When a driver steps on a stacker's folding platform, two steel cheeks, each 12 mm thick, must land on fixed stops that hold it level. From the hinge axis, with distances towards the truck and downwards, a cheek's straight landing edge then runs from 7.6 and 35 mm to 17 and 94.5 mm, and the steel mounting plate's face stands at 32 mm and ends 92 mm down. A driver's 1,200 N may act at the platform's outer edge, 412 mm from the hinge, and wholly on one side; a hinge lug stands 1.2 mm outboard of each cheek, and the yearly need is 120 stops.

The landing edge leans 9° from upright, so a square block would touch at one corner and dent. The stop is a small plate set edge-on to the mounting plate, with its free edge cut to the same 9°. It then meets the cheek along 44 mm.

At the platform's edge, 1,200 N × 412 mm over a lever of 66 mm makes 7.5 kN. If one stop takes it all, 12 × 44 mm of contact sees 14 MPa. Mild steel S235 is ample.

It is 12 mm thick to match the cheek, and stays clear of the lug beside it. It reaches out 16 mm at the bottom and 23 mm at the top. Laser cutting gives the slope for nothing, and the straight back edge welds to the mounting plate.

The part in CadQuery (millimetres):

```python
"""Platform stop."""

import math
import cadquery as cq


def sin(a):
    return math.sin(math.radians(a))


def cos(a):
    return math.cos(math.radians(a))


LUG_T = 12
STEP_Y = -42
STEP_TILT = 9
MOUNT_T = 10
BUFFER_H = 30


def untilted(y, z, angle=STEP_TILT):
    """A place about the hinge, in the frame of the platform when that is raised by the angle."""
    return (y * cos(angle) - z * sin(angle), y * sin(angle) + z * cos(angle))


HEEL_Y = -MOUNT_T - BUFFER_H - STEP_Y  # from the hinge to the cheek's landing edge, which stands upright while the empty platform rests on its rubber buffers, 9 degrees up
HEEL_SPAN = (-92, -36)

back = -MOUNT_T - STEP_Y
low = untilted(HEEL_Y, HEEL_SPAN[0] + 4)
high = untilted(HEEL_Y, HEEL_SPAN[1] - 8)

stop = (
    cq.Workplane("YZ")
    .polyline([low, (back, low[1]), (back, high[1]), high])
    .close()
    .extrude(LUG_T / 2, both=True)
)

result = stop
```
